Design the rear insulator of a twelve-tooth stator, which also carries the coils' connections; 1,200 a year. From the core's end face: the teeth are 9 mm wide with necks 30.5 to 43 mm from the axis, the bore is 58 mm, and four 2 mm locating holes lie at 46.6 mm, behind every third tooth. Slot liners stand out 2 mm, and coils of 0.45 mm wire rise 9.2 mm. Each coil ends on two knurled pins, 1 mm by 10 mm, standing 45.8 mm out along its tooth and 3 mm to each side. A 1.6 mm circuit board lies with its near face at 13 mm, and has 2 mm holes at 46.6 mm from the axis, at 45, 165, 255 and 315 degrees from one of those holes. A plug header, soldered on beforehand, stands 12 mm high on its far face. The shell's bore is 100 mm. Soldering heat and a 115 °C winding act on it.

The pins are soldered while they sit in this part, so it needs a plastic that stays firm when hot: PPS with 40% glass, moulded in one piece. The base is a 2 mm plate with rounded crowns over the teeth, and cheeks that hold the coils in.

Each pin has its own tower, 3.2 mm square and 10 mm high, joined to the outer cheek. The holes are 0.94 mm and 4 mm deep, so the 1 mm pins press in and end 16 mm above the core, 1.4 mm through the board.

Guiding 24 pins into a board at once is awkward. Four posts, 13 mm high, therefore carry the board, and their 1.8 mm pegs reach 17 mm, so they find their holes before the pins do. Their uneven angles let the board on at one angle only. Face down it would still find all four pegs, but its 12 mm header then strikes the coils, which leave only 3.8 mm under the board; so the header must be on the board first. The outside is 98 mm, which covers the towers and clears the shell.

The part in CadQuery (millimetres):

```python
"""Terminal insulator."""

import math
import cadquery as cq

PIN_PRESS = 0.06
LEAD_IN = 0.5
SLOTS = 12
STATOR_BORE = 58
TOOTH_W, SHOE, YOKE, SLOT_MOUTH, SLOT_CORNER = 9, 30.5, 43, 3.5, 0.6  # shoe and yoke faces from the axis
CAP_T, CROWN, CHEEK_T, CHEEK_DRAFT = 2, 1.5, 1.4, 0.5  # end insulators; the wire bends round the crown's radius
INNER_CHEEK, OUTER_CHEEK = (8, 7.5), (15, 10)  # width, height above the stack
PEG_D, PEG_L, PEG_R, PEGS = 1.8, 2.5, 46.6, 4  # place the insulators on the stack, and the board on its posts
POST_D, POST_H, POST_PEG_L, POST_ANGLES = 3.2, 13, 4, (15, 135, 225, 285)  # angles seen from the motor's front; uneven: with its header outward, the board fits one way only
TERMINAL, TOWER_W = (45.8, 3), 3.2  # a coil's two pins stand behind its tooth, each side of its middle
TERMINAL_D = 1
TERMINAL_IN = 4
BOARD_D = 98


def polar(radius, angle):
    return (radius * math.cos(math.radians(angle)), radius * math.sin(math.radians(angle)))


HALF_SLOT = 180 / SLOTS


def beside_tooth(along, across):
    """A point given along and across a tooth, as seen from the next slot's centre line, which is the x axis."""
    c, s = polar(1, -HALF_SLOT)
    return (along * c - across * s, along * s + across * c)


def slot_edge(along, gap):
    """How far from the tooth's middle a line lies that keeps half the gap from the slot's centre line."""
    return along * math.tan(math.radians(HALF_SLOT)) - gap / 2 / math.cos(math.radians(HALF_SLOT))


def both_sides(corners):
    """Corners up to the x axis, followed by their mirror image."""
    return [*corners, *[(x, -y) for x, y in corners[-2::-1]]]


SHOE_TIP = beside_tooth(SHOE, slot_edge(SHOE, SLOT_MOUTH))
SLOT = both_sides([(STATOR_BORE / 2 - 2, SHOE_TIP[1]), SHOE_TIP, beside_tooth(SHOE, TOOTH_W / 2),
                   beside_tooth(YOKE, TOOTH_W / 2), (YOKE / math.cos(math.radians(HALF_SLOT)), 0)])


def around(part, start=0):
    """Copies of a part about the axis, one for each tooth."""
    return cq.Workplane("XY").polarArray(0, start, 360, SLOTS).eachpoint(lambda at: part.val().moved(at))


def placed(part, points):
    """Copies of a part at the points."""
    return cq.Workplane("XY").pushPoints(points).eachpoint(lambda at: part.val().moved(at))


def slotted_ring(outside, bore, height):
    slot = (
        cq.Workplane("XY").polyline(SLOT).close().extrude(height)
        .edges("|Z").filter(lambda e: abs(abs(e.Center().y) - SLOT_MOUTH / 2) > 0.1)  # the mouth's corners stay sharp
        .fillet(SLOT_CORNER)
    )
    ring = cq.Workplane("XY").circle(outside / 2).circle(bore / 2).extrude(height)
    return ring.cut(around(slot, HALF_SLOT))


STACK_HOLES = [polar(PEG_R, k * 360 / PEGS) for k in range(PEGS)]
POSTS = [polar(PEG_R, angle) for angle in POST_ANGLES]


def peg(length):
    """Stands on z = 0, and ends in a lead-in."""
    root, tip = PEG_D / 2, (PEG_D - 0.06) / 2
    shoulder = tip + (root - tip) * LEAD_IN / length
    return (
        cq.Workplane("XZ")
        .polyline([(0, 0), (root, 0), (shoulder, length - LEAD_IN), (tip - LEAD_IN, length), (0, length)])
        .close()
        .revolve(360, (0, 0, 0), (0, 1, 0))
    )


def make_end_insulator(outside):
    """Covers the teeth's ends with rounded crowns; its cheeks keep the end turns in, and its pegs enter the stack."""
    crown_h = 2 * CROWN + 0.2
    tooth = (
        cq.Workplane("YZ", origin=(SHOE - CHEEK_T / 2, 0, CAP_T + CROWN - crown_h / 2))
        .rect(TOOTH_W, crown_h)
        .extrude(YOKE - SHOE + CHEEK_T)
        .edges("|X").fillet(CROWN)
    )
    for middle, thick, (width, top) in ((SHOE - CHEEK_T / 2, CHEEK_T - 0.2, INNER_CHEEK), (YOKE + CHEEK_T / 2 + 0.1, CHEEK_T, OUTER_CHEEK)):
        cheek = cq.Workplane("XY", origin=(middle, 0, CAP_T)).rect(thick, width).extrude(top - CAP_T, taper=CHEEK_DRAFT)
        tooth = tooth.union(cheek)
    stack_peg = peg(PEG_L).rotate((0, 0, 0), (1, 0, 0), 180)
    return (
        slotted_ring(outside, 2 * (SHOE - CHEEK_T / 2 - CHEEK_T / 2), CAP_T)
        .union(around(tooth))
        .union(placed(stack_peg, STACK_HOLES))
    )


def make_terminal_insulator():
    """The rear one: it also has a tower for each terminal pin, and posts whose pegs take the board before the pins reach it."""
    posts, top = [(-x, y) for x, y in POSTS], OUTER_CHEEK[1]  # the part is drawn as seen from the board's side, with z = 0 on the core's end face, so the posts' angles are mirrored
    insulator = make_end_insulator(BOARD_D)
    for side in (-1, 1):
        tower = (
            cq.Workplane("XY", origin=(TERMINAL[0], side * TERMINAL[1], CAP_T))
            .rect(TOWER_W, TOWER_W)
            .extrude(top - CAP_T, taper=CHEEK_DRAFT)
            .faces(">Z").workplane()
            .hole(TERMINAL_D - PIN_PRESS, TERMINAL_IN)
        )
        insulator = insulator.union(around(tower))
    post = cq.Workplane("XY").circle(POST_D / 2).extrude(POST_H - CAP_T, taper=CHEEK_DRAFT)
    return (
        insulator
        .union(placed(post, [(*at, CAP_T) for at in posts]))
        .union(placed(peg(POST_PEG_L), [(*at, POST_H) for at in posts]))
    )


result = make_terminal_insulator()
```
